At the end of each drone arm, a two-part shell holds one motor on top and an identical one hanging below; we need 400 halves a year. With x outward from the rotor axis and z up from the arm's centreline, the arm is a 28 mm tube ending at x = -27, with a vertical 4.4 mm hole at x = -52. The motor seats at z = 23 by a 48 mm spigot, with a 13 mm hub and four 6 mm bosses, 4 mm long, on a 25 mm circle; M3 screws with 9 mm washers clamp it from inside. Its 13 × 5 mm plug must pass at x = -17, and it draws cooling air from the arm. Each side has a 40 × 23 mm lamp window at mid-height and, behind it, an upright board 18 × 22 × 1 mm at x = 4, y = 15 to 16, z = -14.5 to 7.5. Both motors together pull 43 N. The shell must open for repairs.

Splitting the shell along the arm's centreline makes both halves the same part, so one item covers top and bottom. It has pockets, pegs and side windows that would need a costly mould. Printing in PA12 powder needs none at this volume.

The body is 55 mm across and 24 mm high, with 2.5 mm walls. The ceiling is 4 mm thick, to match the motor's bosses, so the screws clamp on metal. Three 5 mm vents and a 16 × 7 mm slot pass air and the plug.

A 32 mm sleeve runs back to x = -62 and gives the tube 35 mm of seat. A 4 mm peg enters the tube's hole, which keeps the rotor upright while the glue sets.

Three joints, one outboard and two beside the sleeve, take sleeve nuts, whose 4 mm barrels also line up the halves. Slotted posts under the ceiling hold the lamp boards. Windows and recess get 0.5 mm of clearance for the print's tolerance.

The part in CadQuery (millimetres):

```python
"""Pod half, drawn as the upper one; the lower one is turned over about x. Two equal halves meet face to face. Tube, lenses and light boards are bonded in the lower one, and the upper one comes off as a lid."""

import math
import cadquery as cq

BOND_GAP = 0.2


def polar(r, degrees, about=(0, 0)):
    return about[0] + r * math.cos(math.radians(degrees)), about[1] + r * math.sin(math.radians(degrees))


ARM_LENGTH = 240
TUBE_D = 28
TUBE_WALL = 1
TUBE_END = ARM_LENGTH - 27
PEG_D = 4
POD_D, POD_H, POD_WALL, POD_CEILING, POD_SEAT = 55, 24, 2.5, 19, 23
POD_SLEEVE_D = 32
POD_SLEEVE_X = -62
PEG_X = -52
PRINT_PLAY, PEG_PLAY = 0.5, 0.4
POD_BOLTS, POD_BOLT_SEAT, POD_BOSS_D, LUG_H, SLEEVE_BOSS_H = [(32, 0), (PEG_X, 18.5), (PEG_X, -18.5)], 3.5, 10, 6.5, 8.5
SLEEVE_NUT = (4, 7)  # barrel and head
LENS = (40, 23)
LENS_R = 9
LIGHT_BOARD = (18, 22, 1)
LIGHT_AT = (4, 15, -3.5)
LIGHT_POST_D = 5
LIGHT_POST_Z = 8
PLUG_WAY = (16, 7)
LEAD_X = -17
VENT_R, POD_VENT_D = 19, 5  # air for the motors comes through the arm and the pod's ceiling
MOTOR_SPIGOT_D = 48
MOTOR_BOLT_CIRCLE = 25
BASE_HUB_D = 13
BASE_BOSS_D = 6
MOTOR_SCREWS = [polar(MOTOR_BOLT_CIRCLE / 2, 45 + 90 * k) for k in range(4)]


def level(z):
    """A horizontal workplane at height z."""
    return cq.Workplane("XY", origin=(0, 0, z))


boards = [(LIGHT_AT[0], side * (LIGHT_AT[1] + LIGHT_BOARD[2] / 2)) for side in (1, -1)]
posts = [(x + end * LIGHT_BOARD[0] / 2, y) for x, y in boards for end in (1, -1)]
sleeve_end = cq.Workplane("YZ", origin=(POD_SLEEVE_X, 0, 0))

pod = (
    cq.Workplane("XY")
    .circle(POD_D / 2)
    .extrude(POD_H, both=True)
    .union(cq.Workplane("YZ").circle(POD_SLEEVE_D / 2).extrude(POD_SLEEVE_X))
)
pod = pod.edges().filter(lambda e: e.geomType() not in ("LINE", "CIRCLE")).fillet(5)
pod = (
    pod.union(level(0).center(POD_BOLTS[0][0] - 4, 0).slot2D(8 + POD_BOSS_D, POD_BOSS_D).extrude(LUG_H))
    .union(level(0).pushPoints(POD_BOLTS[1:]).circle(POD_BOSS_D / 2).extrude(SLEEVE_BOSS_H))
    .intersect(level(0).rect(4 * POD_D, 4 * POD_D).extrude(2 * POD_H))
    .cut(level(0).circle(POD_D / 2 - POD_WALL).extrude(POD_CEILING, both=True))
)

lens_way = (
    cq.Workplane("XY")
    .box(LENS[0] + PRINT_PLAY, 2 * POD_D, LENS[1] + PRINT_PLAY)
    .edges("|Y")
    .fillet(LENS_R)
)
pod = (
    pod.cut(lens_way)
    .cut(sleeve_end.circle((TUBE_D + BOND_GAP) / 2).extrude(TUBE_END - ARM_LENGTH - POD_SLEEVE_X))
    .cut(sleeve_end.circle((TUBE_D - 2 * TUBE_WALL - 1) / 2).extrude(-POD_SLEEVE_X - 18))
)

peg = (
    cq.Workplane("XZ", origin=(PEG_X, 0, TUBE_D / 2 - 2))
    .polyline([(0, 0), (PEG_D / 2 - 0.4, 0), (PEG_D / 2, 0.5), (PEG_D / 2, 2.5), (0, 2.5)])
    .close()
    .revolve(360, (0, 0), (0, 1))
)
pod = (
    pod.union(peg)
    .cut(level(POD_SEAT).circle((MOTOR_SPIGOT_D + PRINT_PLAY) / 2).extrude(POD_H - POD_SEAT))
    .cut(level(0).circle((BASE_HUB_D + 1) / 2).extrude(POD_H))
    .cut(level(0).pushPoints(MOTOR_SCREWS).circle((BASE_BOSS_D + PEG_PLAY) / 2).extrude(POD_H))
    .cut(
        level(POD_CEILING)
        .pushPoints([polar(VENT_R, a) for a in (-90, 0, 90)])
        .circle(POD_VENT_D / 2)
        .extrude(POD_H - POD_CEILING)
    )
    # passes the motor's plug
    .cut(level(POD_CEILING).center(LEAD_X, 0).slot2D(*PLUG_WAY, 90).extrude(POD_H - POD_CEILING))
)

pod = (
    pod.union(level(LIGHT_POST_Z).pushPoints(posts).circle(LIGHT_POST_D / 2).extrude(POD_CEILING - LIGHT_POST_Z))
    .cut(
        level(-LIGHT_AT[2])
        .pushPoints(boards)
        .box(LIGHT_BOARD[0] + PEG_PLAY, LIGHT_BOARD[2] + PEG_PLAY, LIGHT_BOARD[1])
    )
    .cut(level(0).pushPoints(POD_BOLTS).circle((SLEEVE_NUT[0] + BOND_GAP) / 2).extrude(POD_H))
    .cut(level(POD_BOLT_SEAT).pushPoints(POD_BOLTS).circle((SLEEVE_NUT[1] + PEG_PLAY) / 2).extrude(SLEEVE_BOSS_H))
)

result = pod
```
